In the friction pivot of a boat's fin, disc springs only 16 mm across press on a plastic friction washer 40 mm across. Something must spread their 350 N. It must also keep the turning blade from dragging springs, bolt and nut round, which would change the setting.

Requirements, from the pivot axis:
- M8 bolt through the middle.
- A fixed flat face of the fin's bracket lies 25 mm above and may be used.
- Screw heads hang from that face; their near edges are 22 mm ahead of and behind the axis.
- The blade slips at 2 N m, half of it on this side.
- Wet, outdoors; 600 a year. The fins beside it are cut from 4 mm aluminium 6061-T6 sheet.

The fins' own 4 mm sheet is stiff enough to spread the springs' force, so the plate is nested with them, cut by laser and anodised. That saves a material and a set-up.

Its lower half is a semicircle of 20 mm radius, the same as the friction washer, which it backs fully. Upward it runs straight to an edge 24.7 mm from the axis. That leaves 0.3 mm to the bracket's face. When the blade tries to carry the plate round, a corner meets that face after about 1 degree and the plate stops.

The width of 40 mm passes between the screw heads with 2 mm on each side. Two corners are rounded to 2 mm. The bore is 8.4 mm, so the plate slides along the bolt and the springs' force reaches the washer.

CAD program (FreeCAD, mm):

```python
"""Pressure plate. Its straight edge lies against the bracket's foot, so that springs, bolt and nut never turn with the blade."""

import FreeCAD as App
import Part
from FreeCAD import Vector

PIVOT_Z = 58
SLOT_ROOF = 88
TEE_T = 5
FIN_T = 4
FRICTION_D = 40
M8_WASHER = (8.4, 16, 1.6)
FOOT_CLEAR, PLATE_PLAY = SLOT_ROOF - TEE_T - PIVOT_Z, 0.3  # from the pivot up to the bracket's foot, which stops the blade both ways and keys the pressure plate

r = FRICTION_D / 2
top = FOOT_CLEAR - PLATE_PLAY

foot = Part.Arc(Vector(-r, 0, 0), Vector(0, -r, 0), Vector(r, 0, 0)).toShape()
sides = Part.makePolygon([Vector(r, 0, 0), Vector(r, top, 0), Vector(-r, top, 0), Vector(-r, 0, 0)])
outline = Part.Wire([foot] + sides.Edges)

plate = Part.Face(outline).extrude(Vector(0, 0, FIN_T))
corners = [e for e in plate.Edges if e.CenterOfMass.y > top - 0.01 and e.BoundBox.ZLength > FIN_T / 2]
plate = plate.makeFillet(2, corners)
plate = plate.cut(Part.makeCylinder(M8_WASHER[0] / 2, FIN_T + 2, Vector(0, 0, -1)))

result = plate
Part.show(result)
```
